- Function: closes a quadcopter's slide-in battery pack, hangs the pack on the craft's rails and lets a catch hold it.
- Axes: z up from the floor, x from the centreline, y toward the tail. The pack goes in toward −y.
- Pack tray (ABS): rim at z = 15.9, inner sides at x = ±10.35, front at y = −16.15. The rim is 0.9 mm wide at the sides, and open at the front from x = −5.35 to 5.35 for the battery plug. Behind y = 32.2 the tray's walls rise round the lid's tail to z = 17.9, and the end wall's inner face is at y = 37.3. Permanent joint.
- Craft's rails: tops at z = 15.88, inner faces at x = ±11.45.
- Craft's deck above: underside at z = 17.1. Side walls at x = ±12.55 near the tail.
- Craft's bulkhead ahead of the pack: rear face at y = −16.2, with a window from x = −3.9 to 3.9 for the battery plug, which reaches up to z = 15.6.
- Catch: a sprung bump under the deck, 8 mm wide and 1.1 mm deep, lowest at y = 25.6. Its holding side slopes at 52°.
- The pack weighs 20 g and must sit without rattle. It releases at 6 to 9 N.
- 200,000 needed each year.

Only 1.2 mm is free between rails and deck, so the lid is a flat ABS plate 1.0 mm thick. ABS on ABS allows an ultrasonic weld along both sides of the tray's rim. Flat on flat, the vibration would spread over the rim's full 0.9 mm and melt it late and unevenly. So a ridge 0.25 mm high with a 90° tip runs under each side of the lid, along the middle of the rim (x = ±10.8), and melts first. It spreads into a film about 0.25² / 0.9 = 0.07 mm thick, and the tray hangs that much lower under the lid. The front of the rim gets no ridge, because melt squeezed out there could fill the 0.05 mm ahead of the pack.

The plate is 24.6 mm wide. Its edges overhang the tray and lap each rail by 0.85 mm, which carries the pack. The side play is 0.25 mm.

A slot 10 mm wide and 3 mm long receives the catch. Its front edge is at y = 25.0, placed so that the bump is lifted by 0.15 mm with the pack as drawn, 0.05 mm short of the bulkhead and 0.02 mm above the rails. The sloping flank pushes the pack forward and down through these gaps, which takes up the play. The bump then stays lifted by 0.15 − 0.05 × tan 52° − 0.02 = 0.07 mm, and keeps pushing.

The nose is ramped on top, and under each overhanging edge, so it finds the gap between deck and rails. Two small tabs below drop into the front corners of the tray and locate the lid for welding. The mould has a flat parting and its gate in the middle of the front edge, where the bulkhead's window leaves room for the gate's stub. Beside the window only 0.05 mm is free.

CAD program (CadQuery, mm):

```python
"""Battery lid."""

import math
import cadquery as cq

THIN = 0.9
GAP = 0.1
DRAFT = 1.5
PLAN = [(0, -37.1), (8.8, -35.6), (12.2, -32.4), (16.2, -30.3), (15.6, 0), (14.0, 31.8), (5.8, 39.0)]
BAY_FRONT = -16.2
TAIL_SEAM = 31.8
DECK_Z = 17.1
PACK_X = 11.25
LID_X = 12.3
LID_Z = (15.9, 16.9)
PACK_LEAD_IN = 0.6
WELD_RIDGE = 0.25  # height of the ridges that melt in the weld
CATCH_WIDTH = 10.0
CATCH_AT, CATCH_DEPTH, CATCH_FLANKS, CATCH_PRELOAD = 25.6, 1.1, (52.0, 30.0), 0.15


def tan(degrees):
    return math.tan(math.radians(degrees))


def both(half):
    """A whole outline from its left half."""
    return half + [(-x, y) for x, y in reversed(half) if x]


def shifted(points, inset):
    """The outline's points, moved inward."""
    corners = [cq.Vector(x, y, 0) for x, y in points]
    hand = math.copysign(1, sum(a.cross(b).z for a, b in zip(corners, corners[1:] + corners[:1])))
    out = []
    for k, p in enumerate(corners):
        a, b = (cq.Vector(0, 0, hand).cross(d).normalized() for d in (p - corners[k - 1], corners[(k + 1) % len(corners)] - p))
        q = p + (a + b) * (inset / (1 + a.dot(b)))
        out.append((q.x, q.y))
    return out


def block(x0, x1, y0, y1, z0, z1, draft=DRAFT):
    """A block that narrows from z0 to z1."""
    inset = abs(z1 - z0) * tan(draft)
    return (
        cq.Workplane("XY", origin=((x0 + x1) / 2, (y0 + y1) / 2, z0))
        .rect(x1 - x0, y1 - y0)
        .workplane(offset=z1 - z0)
        .rect(x1 - x0 - 2 * inset, y1 - y0 - 2 * inset)
        .loft(ruled=True)
    )


def pair(body):
    """The shape and its mirror image on the right side."""
    return body.mirror("YZ", union=True)


def sideways(points, x0, x1):
    """A prism across the craft, from points of y and z."""
    return cq.Workplane("YZ", origin=(x0, 0, 0)).polyline(points).close().extrude(x1 - x0)


def tail_room(inset):
    """The inside of the pack in plan, at the height of its lid."""
    (x0, y0), (x1, y1) = shifted(both(PLAN), 1.45)[5:7]
    x = PACK_X - THIN
    return shifted(both([(x, BAY_FRONT + 1.05), (x, y0 + (x0 - x) * (y1 - y0) / (x0 - x1)), (x1, y1 - 0.3)]), inset)


def make_battery_lid():
    front, (low, top) = BAY_FRONT + GAP / 2, LID_Z

    # Its 90 degree tip points down at the middle of the tray's rim, and its root is sunk in the plate
    x, y, half = PACK_X - THIN / 2, front + 1, WELD_RIDGE + GAP
    ridge = (
        cq.Workplane("XZ", origin=(0, y, 0))
        .polyline([(x - half, low + GAP), (x, low - WELD_RIDGE), (x + half, low + GAP)])
        .close()
        .extrude(-(TAIL_SEAM - 1 - y))
    )

    plate = both([(PACK_X - PACK_LEAD_IN, front), (LID_X, front + 1.8), (LID_X, TAIL_SEAM - GAP)])
    lid = cq.Workplane("XY", origin=(0, 0, low)).polyline(plate).close().extrude(top - low)
    tail = cq.Workplane("XY", origin=(0, 0, low)).polyline(tail_room(GAP)).close().extrude(top - low)
    lid = lid.union(tail)

    # The nose is ramped above, and under each ear
    lid = lid.cut(sideways([(front, top - 0.35), (front + 1, top), (front, top)], -LID_X, LID_X))
    ear = [(front, low), (front + 3, low), (front + 1.5, low + 0.3), (front, low + 0.3)]
    lid = lid.cut(pair(sideways(ear, PACK_X + 0.05, LID_X)))

    # Two tabs locate the lid in the front corners of the tray
    inner = PACK_X - THIN - GAP
    lid = lid.union(pair(block(inner - 3, inner, front + 1.15, front + 2.15, low + 0.3, low - 1.2)))

    # A ridge under each side melts in the ultrasonic weld
    lid = lid.union(pair(ridge))

    # The catch's bump bears on the front edge of this slot, and draws the pack home and down on its rails
    edge = CATCH_AT - (top - DECK_Z + CATCH_DEPTH - CATCH_PRELOAD) / tan(CATCH_FLANKS[0])
    return lid.cut(block(-CATCH_WIDTH / 2, CATCH_WIDTH / 2, edge, edge + 3.0, top, low))


result = make_battery_lid()
```
